Please close the front of the drone's body, below its hood. Measure from the body's centre, at the underside of the upper plate.

The upper plate's front edge is straight at 245 mm forward, between 130 mm left and right, then slants back to 176 mm out at 206 mm forward. The lower plate is 2 mm thick with its top 50 mm down, and its front edge is 233 mm forward. A window in it, 92 mm wide on the centreline, runs from 120 to 216 mm forward; a spanner reaches the latch's nuts through it. Two posts between the plates, 60 mm each side and 224 mm forward, offer M4 threads from below through the lower plate.

Your part carries the hood's draw latch on the centreline, on two M3 screws 16 and 28 mm down. Allow 50 N of upward pull. It must also shield an air vent, which faces forward on the centreline, 114 mm ahead of the centre and 25 mm down, from rain and hose water that come from the front. It sits in sun and spray. Volume is 200 a year.

A shallow tray on its front edge does this: a nose wall that follows the upper plate's edge, and a floor that turns back under the lower plate and shuts its window. Two M4 screws through the floor reach the posts, so the latch's pull goes into the body and not into a glued edge.

The nose wall keeps rain and level or falling jets from the front off the vent, but not a jet from low in front. If the floor ended at the window's front edge, the vent would lie 29 mm up in 102 mm from there, and water that rises at about 16° would come through the window onto it. So a tongue of the floor, 112 mm wide, runs back to 110 mm forward. It covers the 92 x 96 mm window from below and laps 10 mm over its sides and back edge. A strip of double-sided tape on the back lap holds the tongue's free end to the lower plate, so that it can't flutter.

The tongue shuts out the spanner too. The latch is therefore bolted to the tray first, while its nuts are open from behind, and the tray then slides on from the front with the latch open. To reach the nuts later, undo the two M4 screws, peel off the tape and draw the tray forward.

At 200 a year I vacuum form it from ASA, which stands sunlight. The finished wall is 2 mm. Forming asks for draft and round corners, so the wall leans in 4° towards the floor, the upright corners have a 24 mm radius and the lower edge 8 mm.

Beside the tongue, the back is trimmed off at 216 mm forward. That leaves a piece 29 mm deep there, just enough to take in the posts at 224. The tongue's corners have a 6 mm radius, so that no crack starts where it leaves the floor. The rim stops 0.4 mm short of the upper plate, so that the plate never bears on it. Two 3.4 mm holes take the latch and two 4.5 mm holes the floor screws.

The part in CadQuery (millimetres):

```python
"""Chin."""

import math
import cadquery as cq


def cos(a): return math.cos(math.radians(a))


def tan(a): return math.tan(math.radians(a))


def both(half): return [*half, *[(-x, y) for x, y in half[::-1] if x]]


def four(x, y): return [(x, y), (-x, y), (-x, -y), (x, -y)]


CLEAR = {3: 3.4, 4: 4.5, 5: 5.5}
PLATE_T = 2
STUB_H = 50
SPACERS = [*four(60, 224), *four(188, 55)]
CANOPY_PLAN = [(130, -245), (176, -206), (208, -170), (208, -85), (150, -70), (112, -20), (112, 70), (150, 118), (208, 132), (208, 172), (176, 208), (120, 250)]
SHELL_T = 2.2
CHIN_T = 2
SHELL_GAP = 0.4
SHELL_DRAFT = 4
SHELL_CORNER = 24
SHELL_EDGE = 8
CHIN_END = -216
NOSE_WINDOW = (-168, 92, 96)  # y, width and length of the window in the lower plate
TONGUE_LAP, TONGUE_CORNER = 10, 6  # a tongue of the floor shuts that window from below, and laps over its edges
LATCH_Z = (-28, -16)
FLOOR_Z = -STUB_H - PLATE_T - CHIN_T


def outline(corners, z, radius, inset):
    wire = cq.Wire.makePolygon([cq.Vector(x, y, z) for x, y in corners], close=True)
    wire = wire.fillet2D(radius, wire.Vertices())
    return wire.offset2D(-inset, "intersection")[0] if inset else wire


def chin_skin(wall):
    """z from the underside of the upper plate."""
    corners = both([*CANOPY_PLAN[:3], (CANOPY_PLAN[2][0], -120)])
    sections = [
        outline(corners, z, SHELL_CORNER, wall / cos(SHELL_DRAFT) - z * tan(SHELL_DRAFT))
        for z in (5 * wall, FLOOR_Z + wall)
    ]
    skin = cq.Workplane(obj=cq.Solid.makeLoft(sections))
    return skin.faces("<Z").edges().fillet(SHELL_EDGE - wall)


def make_chin():
    room = (
        cq.Workplane("XY")
        .box(500, 100, 100, centered=(True, False, False))
        .translate((0, CHIN_END - 100, -SHELL_GAP - 100))
    )
    chin = chin_skin(0).cut(chin_skin(CHIN_T)).intersect(room)

    tongue = (
        cq.Workplane("XY", origin=(0, NOSE_WINDOW[0], FLOOR_Z))
        .rect(NOSE_WINDOW[1] + 2 * TONGUE_LAP, NOSE_WINDOW[2] + 2 * TONGUE_LAP)
        .extrude(CHIN_T)
    )
    chin = chin.union(tongue)
    chin = chin.edges("|Z").fillet(TONGUE_CORNER)  # only the tongue's corners stand upright; the walls lean

    # latch holes, square to the leaning nose wall
    for z in LATCH_Z:
        wall = cq.Plane(
            origin=(0, CANOPY_PLAN[0][1] - z * tan(SHELL_DRAFT), z),
            xDir=(1, 0, 0),
            normal=(0, -1, -tan(SHELL_DRAFT)),
        )
        chin = chin.cut(cq.Workplane(wall).circle(CLEAR[3] / 2).extrude(SHELL_T + 2, both=True))

    # spacer screws through the floor
    screws = (
        cq.Workplane("XY", origin=(0, 0, FLOOR_Z))
        .pushPoints([(x, y) for x, y in SPACERS if y < CHIN_END])
        .circle(CLEAR[4] / 2)
        .extrude(4)
    )
    return chin.cut(screws)


result = make_chin()
```
